In a 40 mm air cylinder that works a gripper, this part turns up to 6 bar into 754 N of push and 686 N of pull over a 33.4 mm stroke. It screws onto an M8 × 1 rod end, 10.8 mm long with a 0.7 mm end chamfer and a 6.6 mm relief over the 2.2 mm next to the shoulder, until the rod's 11 mm shoulder seats on its front face; a 6.5 × 1.5 mm O-ring must seal that joint. With the rod drawn in, the cylinder's floor is 12 mm behind the shoulder. With the rod out, the bore widens from 2.3 mm behind the shoulder; the seal must stay behind that edge, and most of the guide band too. It carries a 40 × 34 × 2.8 mm seal and a 40 × 37 × 3 mm guide band. The fitter tightens it from behind to 4 N m, inside no housing yet. 800 a year.

Short length is the difficulty: seal, band and thread share 12 mm. I make the piston 11 mm long, leaving 1 mm to the floor, and turn it from 6061 so that thread, rim and grooves come from one chucking.

The rim is 39.7 mm, so the band guides and the metal stays off the bore. The seal groove is 3.5 mm wide from 1.5 mm, the band groove 3.2 mm wide from 6.3 mm. The band groove ends 1.5 mm from the front face, so at full stroke the band overruns the edge by 0.7 mm and still guides on 2.3 mm.

A 9 mm recess, 2.2 mm deep, holds the O-ring and leaves 8.8 mm for the M8 × 1 thread. At 686 N that thread sees about 686 / (π × 8 × 7.9 / 2) = 7 N/mm² in shear. Tightening to 4 N m adds about 4000 / (0.2 × 8) = 2500 N; with the whole pull on top that makes 3186 / 99 = 32 N/mm², against about 160 at which 6061-T6 yields in shear. Two 4 mm holes, 24 mm apart in the rear face, take a pin spanner, since there is no length for a hexagon.

The model, in CadQuery:

```python
"""Piston. z = 0 is its rear face; the rod's shoulder seats on the front face, at z = PISTON_L."""

import cadquery as cq

LEAD = 0.3  # lead-in at the mouth of the O-ring's recess
BORE = 40
ROD_THREAD = 8
PISTON_L = 11
PISTON_D = 39.7
SPANNER_HOLE, SPANNER_PITCH = (4, 4), 24  # for a pin spanner
PISTON_SEAL_GROOVE = (34, 1.5, 3.5)  # diameter, from, width
GUIDE_BAND_GROOVE = (37, 6.3, 3.2)
GLAND_D, GLAND_L = 9, 2.2  # the centre O-ring lies in the relief of the rod's thread


def drilled(d, depth, point):
    """The room of a blind hole from z = 0 up; point: the depth of a drill's cone."""
    return (
        cq.Workplane("XZ")
        .polyline([(0, 0), (d / 2, 0), (d / 2, depth), (0, depth + point)])
        .close()
        .revolve(360, (0, 0, 0), (0, 1, 0))
    )


def groove(sizes, other_d):
    """The room of a turned groove (diameter, from, width), open toward other_d."""
    d, start, width = sizes
    return cq.Workplane("XY", origin=(0, 0, start)).circle(other_d / 2).circle(d / 2).extrude(width)


piston = (
    cq.Workplane("XY")
    .circle(PISTON_D / 2)
    .extrude(PISTON_L)
    .edges("%CIRCLE")
    .chamfer(0.5)
    .faces(">Z")
    .workplane(origin=(0, 0, PISTON_L))
    .cboreHole(ROD_THREAD, GLAND_D, GLAND_L)
    .faces(">Z")
    .edges(cq.selectors.RadiusNthSelector(0))
    .chamfer(LEAD)
)
for s in (1, -1):
    piston = piston.cut(drilled(*SPANNER_HOLE, point=1.2).translate((s * SPANNER_PITCH / 2, 0, 0)))
piston = piston.cut(groove(PISTON_SEAL_GROOVE, BORE))
piston = piston.cut(groove(GUIDE_BAND_GROOVE, BORE))

result = piston
```
